Four short legs hold up the two side rails of a field robot, and the rails carry the posts of an instrument shelf. Design the leg.

It stands on a steel foot plate, 50 mm wide, 112 mm long and 4 mm thick. A 6 mm hole in the middle of the plate vents the leg during welding and in the oven. The foot's two bolts lie 42 mm in front of the leg's centre and 42 mm behind, under washers 24 mm across. The rail above is a steel tube 45 mm wide with 3 mm corner radii. From the top of the foot to the underside of the rail is 146 mm.

Shelf, frame and instruments weigh about 270 N. Let that act sideways, 660 mm above the feet. The posts stand nearer the rear legs, which take about a third of the moment each: 60 Nm. It lives outdoors. Twenty a year.

The load is sideways bending, and it can come from any direction, so a square tube suits it. I take 35 × 35 × 2 mm in S235, sawn square to 146 mm.

Its section modulus, less the rounded corners, is about 2,630 mm³, so 60 Nm gives 23 MPa. The size is set by the joints rather than by strength. On the 50 mm foot it leaves 7.5 mm on each side for a weld. Under the rail, the flat between the corner radii is 39 mm wide, so the leg's whole end bears on it. The washers of the foot bolts stay 12.5 mm away.

There are no holes and no shaped ends: a saw cut is the only operation before welding. The finished frame is powder-coated.

The part in build123d (millimetres):

```python
"""Frame leg."""

from build123d import *

DECK_TOP = 300
TUBE_WALL = 2
TUBE_R = 3
RAIL = (45, 30)
RAIL_TOP = 480
LEG = 35
FOOT = (50, 112, 4)
CUT = Mode.SUBTRACT


def tube_section(w, h):
    with BuildSketch() as section:
        RectangleRounded(w, h, TUBE_R)
        RectangleRounded(w - 2 * TUBE_WALL, h - 2 * TUBE_WALL, TUBE_R - TUBE_WALL, mode=CUT)
    return section.sketch


LEG_L = RAIL_TOP - RAIL[1] - DECK_TOP - FOOT[2]

with BuildPart() as leg:
    extrude(tube_section(LEG, LEG), LEG_L)

result = leg.part
```
